- The bracket holds an upright slide on the end of a horizontal slide table.
- Datum: x = 0 at the upright slide's back, z = 0 at the table's top, y = 0 in the middle.
- Table: its end face is at x = 2. M3 threads at x 16.1 and 32, y ±15.9.
- Upright slide: 57 mm wide. M3 threads at y ±21, z 9 and 19.5; 4 mm dowels at y ±24.5, z 14.25, standing 2.8 mm out.
- A cable box, 52 mm wide inside and 24 mm high, covers x 7 to 47.5. Its open front must be closed. It takes M2 screws from the sides at x 24 and 38, z 2.5.
- The box's end plate takes M2.5 screws at x 47.5, y ±22.5, z 2.6.
- Load: the slide's 0.7 kg, about 20 mm in front, and 0.5 kg held 63 mm in front.
- 300 a year.

Both slides need a true right angle, so the bracket is one L milled from solid 6061-T6. No joint between the faces can shift.

The upright wall is 7 mm thick, 57 mm wide and 24 mm high, so it also closes the box's front. Its M3 cap heads sink 3.2 mm from the box side and leave 3.8 mm under them. The dowels enter one round hole and one slot, so an error in their spacing does no harm.

The sole is 5 mm thick, which takes countersunk M3 heads flush and leaves the box's floor free for wires. It also gives the side and end screws metal to bite. At 51.8 mm wide it slips inside the box with 0.1 mm a side.

A lip 2 mm thick hangs 6 mm over the table's end and squares the bracket to it. The load tips it about that edge with some 480 N mm. On the nearer screws, 14 mm away, that is 34 N for the pair.

CAD program (CadQuery, mm):

```python
"""Z bracket."""

import cadquery as cq

PITCH = {2: 0.4, 2.5: 0.45}
CLEAR = {3: 3.4}
SUNK_HEAD = {3: 6.7}
SEAT_D, SEAT_DEPTH = 6, 3.2  # counterbore for an M3 cap screw
GRID = 31.75
LEAD_IN = 0.3
SLIP = 0.03
DOWEL_SLOT = 1.6  # the second dowel of a pair stands in a slot, so much longer than wide
WIDTH, THICK = 57, 23
STEP_Z = 8
TABLE_TAIL = -13
MOUNT_X, MOUNT_Y, DOWEL_X, DOWEL_Y, DOWEL_D = (24, 34.5), 21, 29.25, 24.5, 4
TABLE_ROWS = [TABLE_TAIL + 30 + k * GRID / 2 for k in (-1, 0)]
LIP_T, LIP_H = 2, 6
BOX_L = 51
BOX_H = 24
BOX_WALL = 2.5
BOX_R = 1
LID_T = 3.5
UPRIGHT_T, SOLE_T, SOLE_W = 7, 5, WIDTH - 2 * BOX_WALL - 0.2
BOX_END = BOX_L - LID_T
SOLE_SCREWS = [(x - TABLE_TAIL + LIP_T, s * GRID / 2) for x in TABLE_ROWS for s in (-1, 1)]
UPRIGHT_SCREWS = [(s * MOUNT_Y, x + STEP_Z - THICK) for x in MOUNT_X for s in (-1, 1)]
DOWEL_Z = DOWEL_X + STEP_Z - THICK
LID_SCREW_Y, LID_SCREW_Z = 22.5, 2.6
BOX_SCREW_X, BOX_THREAD, LID_THREAD = (24, 38), 4.5, 5.3


def tap(body, plane, points, d, depth):
    """Blind threads, drilled two pitches deeper than they are tapped."""
    return (
        body.copyWorkplane(cq.Workplane(plane))
        .pushPoints(points)
        .hole(d, depth)
        .copyWorkplane(cq.Workplane(plane))
        .pushPoints(points)
        .hole(d - PITCH[d], depth + 2 * PITCH[d])
    )


upright = (
    cq.Workplane("XY")
    .box(UPRIGHT_T, WIDTH, BOX_H, centered=(False, True, False))
    .edges("|X and >Z")
    .fillet(BOX_R)
)
lip = (
    cq.Workplane("XY", origin=(0, 0, -LIP_H))
    .box(LIP_T, WIDTH, LIP_H, centered=(False, True, False))
)
sole = (
    cq.Workplane("XY", origin=(UPRIGHT_T, 0, 0))
    .box(BOX_END - UPRIGHT_T, SOLE_W, SOLE_T, centered=(False, True, False))
)
bracket = upright.union(lip).union(sole)

bracket = (
    bracket.copyWorkplane(cq.Workplane("XY", origin=(0, 0, SOLE_T)))
    .pushPoints(SOLE_SCREWS)
    .cskHole(CLEAR[3], SUNK_HEAD[3] + 0.1, 90)
)
bracket = (
    bracket.copyWorkplane(cq.Workplane("YZ", origin=(UPRIGHT_T, 0, 0)))
    .pushPoints(UPRIGHT_SCREWS)
    .cboreHole(CLEAR[3], SEAT_D, SEAT_DEPTH)
)

# A reamed hole for the first dowel of a pair, and for the second a slot that points at it
bracket = (
    bracket.copyWorkplane(cq.Workplane("ZY"))
    .pushPoints([(DOWEL_Z, -DOWEL_Y)])
    .cskHole(DOWEL_D + SLIP, DOWEL_D + SLIP + 2 * LEAD_IN, 90)
)
bracket = bracket.cut(
    cq.Workplane("YZ")
    .center(DOWEL_Y, DOWEL_Z)
    .slot2D(DOWEL_SLOT + DOWEL_D + SLIP, DOWEL_D + SLIP)
    .extrude(UPRIGHT_T)
)

for side in (-1, 1):
    flank = cq.Plane(origin=(0, side * SOLE_W / 2, SOLE_T / 2), xDir=(1, 0, 0), normal=(0, side, 0))
    bracket = tap(bracket, flank, [(x, 0) for x in BOX_SCREW_X], 2, BOX_THREAD)

end = cq.Plane(origin=(BOX_END, 0, LID_SCREW_Z), xDir=(0, 1, 0), normal=(1, 0, 0))
bracket = tap(bracket, end, [(-LID_SCREW_Y, 0), (LID_SCREW_Y, 0)], 2.5, LID_THREAD)

result = bracket
```
